This plate closes one end of a small rover's welded chassis and ties its four lengthwise rails together; two are needed a year. Measured from the chassis' middle and down from the deck's underside, it meets two outer rails, 4 mm thick with outer faces at 233 mm, and two inner rails, 4 mm thick and centred at 180 mm, each with a tab 26 mm high that stands 4 mm out of its end, centred 33 mm down. All rails are 66 mm deep, the deck reaches 2 mm past their ends, nothing may hang lower than 80 mm, and the plate must spread a 320 N wheel load between the rails outdoors.

The plate has to join four rail ends and a deck edge by welding, so I take 5052, laser cut, with its edges broken.

At 4 mm thick, its outer face lies flush with the tabs, and the deck covers half its top edge. That leaves a 2 mm groove for the weld. The 462 mm width does the same at the corners, where the plate ends halfway across each outer rail. Its 66 mm height matches the rails.

The two slots are 4.4 × 26.4 mm, which gives each tab 0.2 mm all round, so the inner rails locate themselves before welding. They lie at mid-height, where bending stress is least, and cut the section modulus only from 2,904 to 2,718 mm³. Even 320 N at the middle of the full width gives 37 N m, or 14 MPa.

CAD program (OpenSCAD, mm):

```openscad
// Skirt. The origin is the middle of its inner face, 33 mm below the deck's underside; y points up and z outward.

$fn = 96;

CHASSIS_W = 466;
CLEARANCE = 85;
DECK_Z = 155;
PLATE_T = 4;
RAIL_H = DECK_Z - PLATE_T - CLEARANCE;
INNER_RAIL_X = 178;
TAB_X = INNER_RAIL_X + PLATE_T / 2;
END_TAB = 26;
TAB_PLAY = 0.2;

module skirt() {
    linear_extrude(PLATE_T)
        difference() {
            square([CHASSIS_W - PLATE_T, RAIL_H], center = true);
            for (x = [-TAB_X, TAB_X])
                translate([x, 0])
                    square([PLATE_T + 2 * TAB_PLAY, END_TAB + 2 * TAB_PLAY], center = true);
        }
}

skirt();
```
